Two nested coil springs push a track's front wheel forward, and this part passes their force to the yoke that holds the wheel. Take the yoke's rear face as datum; it is flat steel, at least 112 mm across. An M24 rod passes through the middle and has a 38 mm shoulder 43 mm behind the datum. The outer spring measures 72 mm inside and 120 mm outside, the inner one 42 and 68 mm. After 25 mm of recoil this part must meet the shoulder and stop the wheel. The springs then press with 46.7 kN. The springs slide through a 130 mm opening in the frame; this part stays in front of it, under the frame's flat roof, which lies 63 mm above the rod's axis. The part sits in dirt and spray. Build 400 a year.

The shoulder stands 43 mm behind the yoke and the recoil is 25 mm, so the part is 18 mm thick at its middle. I split that into an 8 mm flange for the outer spring and a 10 mm spigot for the inner one.

The flange can be thin because the yoke backs it. The outer spring presses on a mean diameter of 96 mm, inside the 112 mm of solid support, so the flange is squeezed more than bent. Its 120 mm diameter covers the whole coil and clears the frame's roof by 3 mm.

The spigot is 70 mm in diameter. It centres the outer spring from inside with 1 mm to spare all round, and its end face carries the 68 mm inner spring. The same face meets the rod's shoulder, on about 500 mm².

The bore is 24.5 mm, so the part slides freely along the rod. Every surface is round about one axis, so it is turned from C45 and painted.

CAD program (build123d, mm):

```python
"""Front spring seat. z points to the rear; z = 0 is the flange's face under the outer spring, 8 mm behind the yoke's rear face."""

import math
from build123d import *

LEAD = 1  # lead-in chamfer
SPRING_D = 120
SEAT_SPIGOT_D = 70
SEAT_SPIGOT_L = 10
FRONT_SEAT_T = 8
ROD_THREAD = 24
ROD_PLAY = 0.5


def chamfered(points):
    """The corners of an outline; a third number is that corner's chamfer."""
    out = []
    for k, p in enumerate(points):
        if len(p) == 2:
            out.append(p)
            continue
        for q in (points[k - 1], points[(k + 1) % len(points)]):
            step = p[2] / math.dist(p[:2], q[:2])
            out.append((p[0] + (q[0] - p[0]) * step, p[1] + (q[1] - p[1]) * step))
    return out


def outline(points, plane=Plane.XY):
    """A closed sketch; a third number is that corner's radius."""
    turn = sum(a[0] * b[1] - a[1] * b[0] for a, b in zip(points, [*points[1:], points[0]]))
    with BuildSketch() as sketch:
        Polygon(*[p[:2] for p in points[::1 if turn > 0 else -1]], align=None)
        for p in points:
            if len(p) == 3:
                fillet(sketch.vertices().sort_by_distance((p[0], p[1], 0))[0], p[2])
    return plane * sketch.sketch


def half_section(points):
    """Radius and height of a turned piece, to be revolved about z."""
    return outline(chamfered(points), Plane.XZ)


def spring_seat_section(hole, t):
    bore = hole / 2
    return [(bore, -t, LEAD * 0.6), (SPRING_D / 2, -t, LEAD), (SPRING_D / 2, 0, LEAD / 2), (SEAT_SPIGOT_D / 2, 0), (SEAT_SPIGOT_D / 2, SEAT_SPIGOT_L, 2), (bore, SEAT_SPIGOT_L, LEAD * 0.6)]


with BuildPart() as seat:
    revolve(half_section(spring_seat_section(ROD_THREAD + ROD_PLAY, FRONT_SEAT_T)), Axis.Z)

result = seat.part
```
